When a pool cleaner is lifted by its front handle, about 10 L of water must run out through its rear wall, past a hinged flap that this part carries, covers and stops at 45 degrees. Measured from the middle of the flap's hinge axis, the flap is 116 mm wide, hangs 37 mm down and has 3.6 mm pivots reaching 60.4 mm to each side; the flat wall it seals on lies 2.1 mm forward, and two 4 mm screws come through that wall 69 mm to each side and 1 mm up. The body's window runs from 46 mm below the axis to 14 mm above and is up to 176 mm wide, with the curved outer surface 31 to 42 mm behind the axis; the part sits in sun and chlorinated water, and 20,000 are needed a year.

The part has to finish the body's curved surface, let water out and hold a flap. I mould it in ASA, which stands sun, with a 2.5 mm face that follows the body.

Thirty-one hexagonal holes, 15 x 6.8 mm, open about 2,400 mm² and hide the flap. Behind the face a rectangular duct runs forward to the sealing wall, so the water can't spread inside the body.

The flap's pivots lie in slots about 4 mm wide, open toward that wall. The flap drops in from the front, and the wall then shuts it in without clips. Two short ribs inside the duct meet the flap at 45 degrees.

The screw bosses run from the face to the wall. Duct, bosses, slots and holes all draw front to rear, so the mould needs no slides.

The body's window is up to 176 mm wide and 60 mm high, and a face just as large would jam there. So the face's outline is 0.3 mm smaller all round: 175.4 x 59.4 mm before its corners are rounded.

CAD program (FreeCAD, mm):

```python
"""Rear grid. x runs to the robot's left, y to its rear, z up; the middle of the flap's hinge axis is at (0, 169.5, 202)."""

import math
import FreeCAD as App
import Part
from FreeCAD import Vector

WALL = 2.5
DRAFT = 1
FINE = 0.6  # draft of deep faces and of seats
ROOT_R = 0.7
PILOT = 3.2
BOSS_D = 8.5
SIDES = (1, -1)  # left, right
HEM_Z = 100
WAIST_Z = 150
FLANK_Z = 186
CREASE_Z = 227
RIM_Z = 240
WAIST = [(0, 212), (65, 210), (112, 204), (142, 193), (160, 178), (170, 148), (176, 85), (178, 0), (177, -75), (173, -130), (165, -167), (152, -190), (134, -201), (105, -204), (55, -205), (0, -205)]
FLANK = [(0, 209), (63, 207), (109, 201), (137, 190), (154, 175), (164, 146), (169, 85), (171, 0), (170, -75), (167, -128), (159, -163), (146, -185), (129, -196), (102, -199), (54, -200), (0, -200)]
CREASE = [(0, 202), (60, 200), (104, 196), (129, 187), (143, 171), (151, 143), (155, 85), (156, 0), (155, -73), (152, -122), (147, -154), (137, -173), (121, -181), (97, -183), (52, -183), (0, -183)]
RIM = [(0, 199), (59, 197), (101, 193), (123, 184), (136, 167), (142, 140), (145, 85), (145, 0), (144, -72), (141, -118), (138, -148), (131, -166), (116, -172), (94, -173), (50, -173), (0, -173)]
GRID_OUTLINE = [(72, 156), (88, 190), (84, 216), (-84, 216), (-88, 190), (-72, 156)]  # x, z
DRAIN_SEAT, DRAIN_AXIS, DRAIN_X, DRAIN_OPEN = 167.4, (169.5, 202), 57, 45
GRID_SCREW = (69, 203)


def point_at(along, at, level):
    """The point at that level of an axis; at gives the other two coordinates, in x, y, z order."""
    k = "XYZ".index(along)
    return Vector(*at[:k], level, *at[k:])


def lean(height, draft=DRAFT):
    return abs(height) * math.tan(math.radians(draft))


def grown(points, by):
    """A polygon with every side moved outward."""
    turn = math.copysign(1, sum(a[0] * b[1] - b[0] * a[1] for a, b in zip(points, points[1:] + points[:1])))
    out = []
    for a, b, c in zip(points[-1:] + points[:-1], points, points[1:] + points[:1]):
        m, n = (Vector(q[1] - p[1], p[0] - q[0], 0).normalize() * turn for p, q in ((a, b), (b, c)))
        spot = Vector(b[0], b[1], 0) + (m + n) * (by / (1 + m.dot(n)))
        out.append((spot.x, spot.y))
    return out


def outline(points, along, level, r=0):
    """A closed wire square to an axis; r rounds all its corners, or each by its own radius."""
    spots = [point_at(along, p, level) for p in points]
    radii = r if isinstance(r, (list, tuple)) else [r] * len(spots)
    bends = []
    for a, b, c, radius in zip(spots[-1:] + spots[:-1], spots, spots[1:] + spots[:1], radii):
        u, v = (a - b).normalize(), (c - b).normalize()
        half = u.getAngle(v) / 2
        reach = radius / math.tan(half)
        middle = b + (u + v).normalize() * (radius / math.sin(half) - radius)
        bends.append((b + u * reach, middle, b + v * reach))
    edges = []
    for (start, middle, end), following, radius in zip(bends, bends[1:] + bends[:1], radii):
        if radius:
            edges.append(Part.Arc(start, middle, end).toShape())
        edges.append(Part.LineSegment(end, following[0]).toShape())
    return Part.Wire(edges)


def prism(points, root, tip, along="Y", draft=FINE, r=0):
    """An outline drawn out along an axis from root to tip, narrowing by the draft."""
    first = outline(points, along, root, r)
    if not draft:
        return Part.Face(first).extrude(point_at(along, (0, 0), tip - root))
    less = lean(tip - root, draft)
    last = outline(grown(points, -less), along, tip, r and max(r - less, 0.1))
    return Part.makeLoft([first, last], True, True)


def rib(x, y, z, r=0):
    """A drafted block between two values of each coordinate; those of y are root and tip."""
    (x0, x1), (z0, z1) = sorted(x), sorted(z)
    return prism([(x0, z0), (x1, z0), (x1, z1), (x0, z1)], y[0], y[1], r=r)


def boss(spots, d, root, tip):
    """Round bosses or holes along y, d across at the root, narrowing by the draft."""
    height = abs(tip - root)
    return [Part.makeCone(d / 2, d / 2 - lean(height, FINE), height, Vector(x, root, z), Vector(0, tip - root, 0)) for x, z in spots]


def pilot(spots, root, tip, d=PILOT):
    """Holes for thread-forming screws, wider at the end from which their pins draw."""
    return boss(spots, d + 0.1, root, tip)


def corners(shape, y):
    """The edges, with their middles inside the span given, at which two faces meet in a sharp inside corner."""
    sharp = []
    for edge in shape.Edges:
        if edge.Length < 1e-6:
            continue
        middle = edge.valueAt((edge.FirstParameter + edge.LastParameter) / 2)
        faces = shape.ancestorsOfType(edge, Part.Face)
        if len(faces) != 2 or not y[0] <= middle.y <= y[1]:
            continue
        m, n = (face.normalAt(*face.Surface.parameter(middle)) for face in faces)
        # beside an inside corner, a step out of one face and into the other stays in the material
        if m.cross(n).Length > 0.5 and shape.isInside(middle + (m - n) * 0.05, 1e-6, False):
            sharp.append(edge)
    return sharp


def both(at):
    """A place on the left, and its twin on the right."""
    return [(side * at[0], at[1]) for side in SIDES]


def span(middle, half):
    return middle - half, middle + half


def spline(points, marks, start, end):
    """The smooth cubic curve through points at the parameters given, with the slopes given at its ends."""
    steps = [b - a for a, b in zip(marks, marks[1:])]
    slopes = [start] + [Vector(0, 0, 0) for _ in points[2:]] + [end]
    for _ in range(60):  # each round at least halves the error
        for k in range(1, len(points) - 1):
            g, h = steps[k - 1], steps[k]
            pull = (points[k] - points[k - 1]) * (3 * h / g) + (points[k + 1] - points[k]) * (3 * g / h)
            slopes[k] = (pull - slopes[k - 1] * h - slopes[k + 1] * g) * (0.5 / (g + h))
    poles = [points[0], points[0] + start * (steps[0] / 3)]
    for k, step in enumerate(steps):
        after = steps[k + 1] if k + 1 < len(steps) else 0
        near = points[k] + slopes[k] * (step / 3)
        far = points[k + 1] - slopes[k + 1] * (step / 3)
        poles.append(near + (far - near) * (1 + after / step))
    poles.append(points[-1])
    curve = Part.BSplineCurve()
    curve.buildFromPolesMultsKnots(poles, [4] + [1] * (len(points) - 2) + [4], marks, False, 3)
    return curve.toShape()


def ring(half, z, like):
    """The smooth closed curve through a half outline and its mirror image, parametrised like the outline given."""
    steps = [math.dist(a, b) for a, b in zip(like, like[1:])]
    marks = [float(sum(steps[:k])) for k in range(len(like))]
    ends = math.dist(*half[:2]) / steps[0], math.dist(*half[-2:]) / steps[-1]
    return Part.Wire([spline([Vector(side * x, y, z) for x, y in half], marks, Vector(side * ends[0], 0, 0), Vector(-side * ends[1], 0, 0)) for side in SIDES])


def normals(half):
    ends = [(-half[1][0], half[1][1]), *half, (-half[-2][0], half[-2][1])]
    spots = [Vector(x, y, 0) for x, y in ends]
    ways = [(b - a) * (1 / (b - a).Length ** 2) + (c - b) * (1 / (c - b).Length ** 2) for a, b, c in zip(spots, spots[1:], spots[2:])]
    return [Vector(-way.y, way.x, 0).normalize() for way in ways]


def spread(half, by):
    """A half outline moved outward."""
    return [(x + n.x * by, y + n.y * by) for (x, y), n in zip(half, normals(half))]


def skin(wall=0):
    """The body's outer form from waist to crease, or the room inside a wall of it."""
    below = HEM_Z - 5 - wall
    levels = [(below, spread(WAIST, lean(WAIST_Z - below))), (WAIST_Z, WAIST), (FLANK_Z, FLANK), (CREASE_Z, CREASE), (RIM_Z - wall, RIM)]
    rings = []
    for k in (1, 2, 3):
        z, half = levels[k]
        (z0, lower), (z1, upper) = levels[k - 1], levels[k + 1]
        inner = []
        for (x, y), n, a, b in zip(half, normals(half), upper, lower):
            slope = ((a[0] - b[0]) * n.x + (a[1] - b[1]) * n.y) / (z1 - z0)
            depth = wall * math.hypot(1, slope)
            inner.append((x - n.x * depth, y - n.y * depth))
        rings.append(ring(inner, z, levels[0][1]))
    return Part.makeLoft(rings, True, False)


# The water leaves here when the robot is lifted
axis_y, axis_z = DRAIN_AXIS
duct_z = (162, 209)

# what stands behind the face
frame = rib(span(0, DRAIN_X + 4), (216, DRAIN_SEAT), (duct_z[0] - 0.6, duct_z[1] + 0.6), 4)
frame = frame.cut(rib(span(0, DRAIN_X + 1.6), (DRAIN_SEAT - 1, 217), (duct_z[0] + 1.8, duct_z[1] - 1.8), 2))
frame = frame.fuse(boss(both(GRID_SCREW), BOSS_D + 0.6, 216, DRAIN_SEAT))
frame = frame.cut(pilot(both(GRID_SCREW), DRAIN_SEAT - 1, 217, PILOT + 0.1))
stop = axis_y + 22 * math.tan(math.radians(DRAIN_OPEN))
frame = frame.fuse([rib((side * (DRAIN_X - 4), side * (DRAIN_X + 2.5)), (216, stop), (axis_z - 22.3, axis_z - 20)) for side in SIDES])  # stops of the flap
bearings = [(DRAIN_SEAT - 1, axis_z - 2.1), (axis_y + 2.1, axis_z - 2), (axis_y + 2.1, axis_z + 2), (DRAIN_SEAT - 1, axis_z + 2.1)]
frame = frame.cut(prism(bearings, -DRAIN_X - 6, DRAIN_X + 6, "X", 0, [0, 1.9, 1.9, 0]))  # its bearings

room = skin(WALL).cut(frame)

grid = prism(grown(GRID_OUTLINE, -0.3), DRAIN_SEAT, 220, "Y", 0, 10)  # goes freely into the body's window
grid = grid.common(skin()).cut(room).Solids[0]
grid = grid.makeFillet(ROOT_R, corners(grid, y=(195, 220)))
cell = [(-7.5, 0), (-4, -3.4), (4, -3.4), (7.5, 0), (4, 3.4), (-4, 3.4)]
spots = [(13.6 * column, 169.5 + 8.4 * row + 4.2 * (column % 2)) for column in range(-3, 4) for row in range(5 - column % 2)]
grid = grid.cut([prism([(x + u, z + v) for u, v in cell], 197, 222, "Y", 0) for x, z in spots])

result = grid
Part.show(result)
```
